- Links the magnet ring of a drone motor to its shaft and drives the propeller: 0.67 N m peak, 14,200 rpm.
- Zero is the top of the shaft's collar, 7.6 across; up is positive, mm.
- Shaft: 6.03 diameter up to 3.0, tapering to 5 at 3.5; M5 thread from 7.7.
- Steel ring: 43.1 bore, 45.5 outside, top edge at -1.3. It must stay concentric when hot, as the air gap is 0.25.
- Magnets: 24, each 4 wide and 1.25 thick, glued inside the ring with their tops at -4.3. They need even spacing while the glue sets.
- Stator: 40 across, top at -4.3; its windings rise to -2.3 within 18.8 radius.
- Propeller: nylon hub 19 across, 5.1 bore, pressed down with 1,200 N.
- Cooling air leaves through this part.
- 12,000 a year.

I choose 7075 for low rotating mass, and because aluminium inside a steel ring grips harder as it warms. The spigot is 43.15 mm, a 0.05 mm press in the ring. It is turned in one chucking with the shaft bore, so both share an axis.

Below 3 mm of full spigot, the mill cuts 24 pockets, 4.1 mm wide and 1.5 mm deep. The fingers between them space the magnets, and the pocket floors set their height. The 40.9 mm spigot bore clears the stator by 0.45 mm all round.

The crown is opened into five vents. The spokes between them are 3.5 mm wide and thin from 3.7 mm at the hub to about 1.5 mm at the rim. At 0.67 N m each takes only about 7 N at the rim.

The propeller seat is 18 mm across with 20 radial grooves, 0.3 mm deep, which bite into the nylon. Friction alone holds 0.2 x 1,200 N x 6.5 mm = 1.6 N m.

CAD program (FreeCAD, mm):

```python
"""Motor bell. Here z = 0 lies 18.3 below the top of the shaft's collar, which is at CEILING_Z; up is positive."""

import FreeCAD as App
import Part
from FreeCAD import Vector

STATOR_D = 40
STATOR_H = 8
STATOR_Z = 6
AIR_GAP, MAGNETS, MAGNET_T, MAGNET_W, GLUE_LINE = 0.25, 24, 1.25, 4, 0.05
RING_BORE = STATOR_D + 2 * (AIR_GAP + MAGNET_T + GLUE_LINE)
CAN_D, RING_SEAT, RING_PRESS = 45.5, 3, 0.05  # the ring's wall takes half a pole's flux at under 1.9 T; its seat tightens as it warms
MAGNET_TOP = STATOR_Z + STATOR_H
RING_H = STATOR_H + RING_SEAT
FINGER_L, POCKET_W, SPIGOT_BORE = 1.5, MAGNET_W + 0.1, 40.9  # fingers on the bell's spigot space the magnets
BELL_TOP, BELL_SEAT_D, RIM_Z, RIM_CHAMFER = 22, 18, 18.8, 0.8
SERRATIONS, SERRATION_R, SERRATION_DEPTH = 20, 5.5, 0.3  # vee grooves that grip the propeller
CEILING_Z, CEILING_D = 18.3, 34
SPOKES, SPOKE_W, VENT_D, VENT_CORNER, VENT_Z = 5, 3.5, 39, 3, 19.1
SHAFT_D = 6
LEAD_IN = 0.3
ORIGIN, UP = Vector(0, 0, 0), Vector(0, 0, 1)


def turned(points):
    """The section (radius, z) of a round piece."""
    corners = [Vector(r, 0, z) for r, z in points]
    return Part.Face(Part.makePolygon(corners + corners[:1]))


def polar(shape, count):
    """Copies of the shape, evenly spaced about the z axis."""
    return [shape.rotated(ORIGIN, UP, i * 360 / count) for i in range(count)]


RING_TOP, RING_SEAT_R, FINGER_Z = STATOR_Z + RING_H, (RING_BORE + RING_PRESS) / 2, MAGNET_TOP - FINGER_L
BELL_CROWN = [(BELL_SEAT_D / 2, BELL_TOP), (VENT_D / 2, VENT_Z), (CAN_D / 2 - RIM_CHAMFER, RIM_Z), (CAN_D / 2, RIM_Z - RIM_CHAMFER)]
BELL_SPIGOT = [(RING_SEAT_R - LEAD_IN, FINGER_Z), (RING_SEAT_R, FINGER_Z + LEAD_IN), (RING_SEAT_R, RING_TOP), (CAN_D / 2, RING_TOP)]
BELL_INSIDE = [(SPIGOT_BORE / 2, FINGER_Z), (SPIGOT_BORE / 2, RING_TOP + 0.3), (CEILING_D / 2, CEILING_Z),
               (SHAFT_D / 2 + LEAD_IN, CEILING_Z), (SHAFT_D / 2, CEILING_Z + LEAD_IN), (SHAFT_D / 2, BELL_TOP)]


def bell_vents():
    height = BELL_TOP - RING_TOP
    base = Vector(0, 0, RING_TOP)
    vents = Part.makeCylinder(VENT_D / 2, height, base).cut(Part.makeCylinder(BELL_SEAT_D / 2, height, base))
    spoke = Part.makeBox((VENT_D - BELL_SEAT_D) / 2 + 2, SPOKE_W, height,
                         Vector(BELL_SEAT_D / 2 - 1, -SPOKE_W / 2, RING_TOP))
    vents = vents.cut(polar(spoke, SPOKES))
    upright = [e for e in vents.Edges if e.BoundBox.ZLength > height / 2]
    return vents.makeFillet(VENT_CORNER, upright)


# a vee with a half cone at its inner end
vee = Part.Face(Part.makePolygon([
    Vector(0, 0, -SERRATION_DEPTH), Vector(0, SERRATION_DEPTH, 0),
    Vector(0, -SERRATION_DEPTH, 0), Vector(0, 0, -SERRATION_DEPTH)]))
groove = vee.extrude(Vector(BELL_SEAT_D / 2 + 2 - SERRATION_R, 0, 0))
groove_end = Part.makeCone(0, SERRATION_DEPTH, SERRATION_DEPTH, Vector(0, 0, -SERRATION_DEPTH), UP, 180)
groove = groove.fuse(groove_end.rotated(ORIGIN, UP, 90)).removeSplitter()
groove.translate(Vector(SERRATION_R, 0, BELL_TOP))

bell = turned(BELL_CROWN + BELL_SPIGOT[::-1] + BELL_INSIDE).revolve(ORIGIN, UP, 360)
bell = bell.cut(bell_vents())
pocket = Part.makeBox(3, POCKET_W, FINGER_L, Vector(RING_SEAT_R - 1 - 3 / 2, -POCKET_W / 2, FINGER_Z))
bell = bell.cut(polar(pocket, MAGNETS))  # each magnet stops on its pocket's floor
bell = bell.cut(polar(groove, SERRATIONS))

result = bell.removeSplitter()
Part.show(result)
```
